Tilt drive of a subsea camera head: design the wheel for a given worm.

The worm is stainless, single start, right-hand, module 1, with a 12 mm pitch diameter. Its axis crosses 23 mm from the wheel's. The tilt shaft is 14 mm where the wheel sits and has a 16 mm collar on one side. Call the collar's face zero; it is 4 mm from the worm's centre plane. The shaft has a 3 mm cross hole 12.5 mm from that face.

The gear room is a 44 mm bore, square to the shaft and centred on the worm's plane. Its floor is 19 mm from the shaft's axis. The wheel is lowered in first and the shaft is slid through it.

Torque is 6 N m in use and 8 N m at the stops, at 16 degrees a second, dry inside but greased. Twelve a year.

The centre distance gives the teeth: 2 × 23 - 12 = 34 at module 1. Bronze runs well on a stainless worm, so the wheel is turned from phosphor bronze and hobbed.

The teeth are 8 mm wide and lean by the worm's lead angle, atan(1/12) = 4.8°. They are cut straight across without a throat, so a small error along the shaft does no harm. At 6 N m a tooth carries 353 N, about 120 MPa by Lewis; at the stops it is 160 MPa, which is for short moments only. The tips are 36 mm across and clear the floor by 1 mm.

One face stands on the collar. On the other side a hub, 20 mm across and 9 long, takes the 3 mm cross pin. At 8 N m the pin has 8,000 / 14 = 570 N in each shear plane, or 81 MPa.

The part in CadQuery (millimetres):

```python
"""Worm wheel. Here z = 0 is the worm's centre plane: the collar's face is at z = -4, the hub points up and the cross pin is at z = 8.5."""

import math
import cadquery as cq

WHEEL_TEETH = 34
WORM_D = 12
GEAR_W = 8
WORM_HELIX = math.degrees(math.atan(1 / WORM_D))
BACKLASH = 0.05
WHEEL_PIN_X = 8.5
WHEEL_BORE = 14


def gear_outline(plane, teeth, first=0):
    """Involute teeth of module 1 and 20 degrees; the first tooth points along the angle first."""
    pitch_r, angle = teeth / 2, math.radians(20)
    base, root, tip = pitch_r * math.cos(angle), pitch_r - 1.25, pitch_r + 1
    involute = lambda a: math.tan(a) - a
    half = lambda r: (math.pi / 2 - BACKLASH) / teeth + involute(angle) - involute(math.acos(min(base / r, 1)))
    start = max(base, root)
    middle = (start + tip) / 2
    spot = lambda r, a: (r * math.cos(a), r * math.sin(a))
    outline = plane
    for k in range(teeth):
        a = math.radians(first) + 2 * math.pi * k / teeth
        foot = spot(root, a - half(start))
        outline = outline.lineTo(*foot) if k else outline.moveTo(*foot)
        if start > root:
            outline = outline.lineTo(*spot(start, a - half(start)))
        outline = (
            outline
            .threePointArc(spot(middle, a - half(middle)), spot(tip, a - half(tip)))
            .threePointArc(spot(tip, a), spot(tip, a + half(tip)))
            .threePointArc(spot(middle, a + half(middle)), spot(start, a + half(start)))
        )
        if start > root:
            outline = outline.lineTo(*spot(root, a + half(start)))
    return outline.close()


twist = math.degrees(GEAR_W * math.tan(math.radians(WORM_HELIX)) / (WHEEL_TEETH / 2))
bottom = cq.Workplane("XY", origin=(0, 0, -GEAR_W / 2))

hub = cq.Workplane("XY", origin=(0, 0, GEAR_W / 2)).circle(20 / 2).extrude(9)
bore = bottom.circle(WHEEL_BORE / 2).extrude(GEAR_W + 9)
pin_hole = cq.Workplane("XZ", origin=(0, 10, WHEEL_PIN_X)).circle(3 / 2).extrude(20)

wheel = (
    gear_outline(bottom, WHEEL_TEETH, -twist / 2)
    .twistExtrude(GEAR_W, twist)
    .union(hub)
    .cut(bore)
    .cut(pin_hole)
)

result = wheel
```
